Rear half of a hand-tilted camera housing on a toy. It closes the camera in and lets its ribbon out. The joint with the front half lies in the tilt axis, our datum; there the front is 17 x 14 mm with 2.8 mm corners. Its locating tongues reach 1 mm back, with outer faces 7.35 mm to each side and 5.85 mm up.

The ribbon, 9.5 mm wide, leaves the camera 1.4 mm ahead of the axis and enters the mount just below axis height, in a wall 9.3 mm behind the axis. It must stay free from level to 60 degrees nose down. The mount has 4.3 mm beds from 8.75 to 13 mm on each side, with O-rings of 4 mm bore at 10.8 mm. Above the axis plane a 3.3 mm radius is free out to 10 mm; below it the mount is solid and can serve as the stop for level. 100,000 a year.

What shapes this half is the mount's wall, 9.3 mm behind the axis. The housing reaches back 6.7 mm, and with sharp edges its lower corner would swing at √(6.7² + 6.85²) = 9.6 mm and hit. Rounding the rear edges by 2.6 mm brings that to 8.5 mm, so it passes with 0.8 mm to spare.

As the nose goes down, the ribbon leaves lower and lower from the housing. Its way is therefore one opening, 10 to 10.6 mm wide, that starts just above the axis in the rear wall and runs on through the bottom. A narrow notch is cut in the top edge as well.

It is an ABS moulding with 1.05 mm walls, which the front's tongues fit inside with 0.1 mm of play, ready for glue. Each side carries half of a 4 mm trunnion, 12.4 mm out, and a quarter-round lug of 3.2 mm radius. The lug's flat edge rests on the mount's lower half when the camera is level.

The model, in build123d:

```python
"""Head back."""

import math
from build123d import *

FLAT_WALL = 1.05
DRAFT, SHUT_OFF = 1, 3.2  # of walls, and of a mould's steel where it shuts on steel
CUT = Mode.SUBTRACT
TILT = 60
HEAD_W, HEAD_H, HEAD_R, HEAD_BACK = 17, 14, 2.8, 6.7
TRUNNION_D = 4
TRUNNION_END = 12.4
RING_X = 10.8
LUG_R = 3.2
FLEX_W = 10.2  # way for an 18-pole flat cable of 0.5 pitch, which is 9.5 wide


def slope(degrees):
    return math.tan(math.radians(degrees))


def post(d, z0, z1, draft=DRAFT, mode=Mode.ADD):
    """A round boss or hole, d across at z0, that narrows toward z1."""
    plane = Plane((0, 0, z0), (1, 0, 0), (0, 0, z1 - z0))
    high = abs(z1 - z0)
    add(Solid.make_cone(d / 2, d / 2 - high * slope(draft), high, plane) if draft else Solid.make_cylinder(d / 2, high, plane), mode=mode)


def rectangle(x0, x1, y0, y1, z, r=0.0):
    outline = Wire.make_polygon([(x0, y0, z), (x1, y0, z), (x1, y1, z), (x0, y1, z)])
    return outline.fillet_2d(r, outline.vertices()) if r else outline


def closed(faces):
    solid = Solid(Shell(faces))
    return solid if solid.volume > 0 else Solid(solid.wrapped.Reversed())


def block(x0, x1, y0, y1, z0, z1, r=0.0, draft=DRAFT, mode=Mode.ADD):
    """A rib, pad or pocket with corner radius r that narrows from z0 toward z1."""
    less = abs(z1 - z0) * slope(draft)
    foot, top = ([(x0 + d, y0 + d, z), (x1 - d, y0 + d, z), (x1 - d, y1 - d, z), (x0 + d, y1 - d, z)] for z, d in ((z0, 0), (z1, less)))
    sides = [[foot[k - 1], foot[k], top[k], top[k - 1]] for k in range(4)]
    solid = closed([Face(Wire.make_polygon(corners)) for corners in (foot, top, *sides)])
    add(solid.fillet(r, [edge for edge in solid.edges() if abs(edge.tangent_at().Z) > 0.1]) if r else solid, mode=mode)


def head_section(y, inset=0.0, narrower=0.0, lower=0.0):
    w, h = (HEAD_W - narrower) / 2 - inset, (HEAD_H - lower) / 2 - inset
    return Plane.XZ * rectangle(-w, w, -h, h, -y, HEAD_R - inset - lower / 4)


def trunnions():
    """Both halves of the head carry half of them."""
    with BuildPart() as pins:
        with Locations(Plane.YZ):
            post(TRUNNION_D, HEAD_W / 2 - 0.5, TRUNNION_END - 0.3, draft=0)
            post(TRUNNION_D, TRUNNION_END - 0.3, TRUNNION_END, draft=40)
        with BuildSketch(Plane.YZ.offset(HEAD_W / 2 - 0.5)):
            with BuildLine():
                arc = CenterArc((0, 0), LUG_R, 0, 180 - TILT)
                Polyline(arc @ 1, (0, 0), arc @ 0)
            make_face()
        extrude(amount=RING_X - 0.95 - HEAD_W / 2 + 0.5)
        mirror(about=Plane.YZ)
    return pins.part


def head_back_body(inset):
    with BuildPart() as body:
        add(Solid.make_loft([head_section(0, inset), head_section(HEAD_BACK - inset, inset, 0.3, 0.3)], ruled=True))
        fillet(body.faces().sort_by(Axis.Y)[-1].edges(), 2.6 - inset)
    return body.part


def head_openings():
    with BuildPart() as openings:
        with Locations(Plane.XZ):
            block(-FLEX_W / 2 - 0.25, FLEX_W / 2 + 0.25, -HEAD_H, 0.6, -HEAD_BACK - 1, -1.4, draft=SHUT_OFF)  # way of the flex
            block(-0.65, 0.65, HEAD_H / 2 - 2, HEAD_H, -HEAD_BACK - 1, -3.4)
    return openings.part


with BuildPart() as back:
    add(head_back_body(0))
    add(head_back_body(FLAT_WALL), mode=CUT)
    with BuildPart():
        add(trunnions())
        split(bisect_by=Plane.XZ, keep=Keep.BOTTOM)
    add(head_openings(), mode=CUT)

result = back.part
```
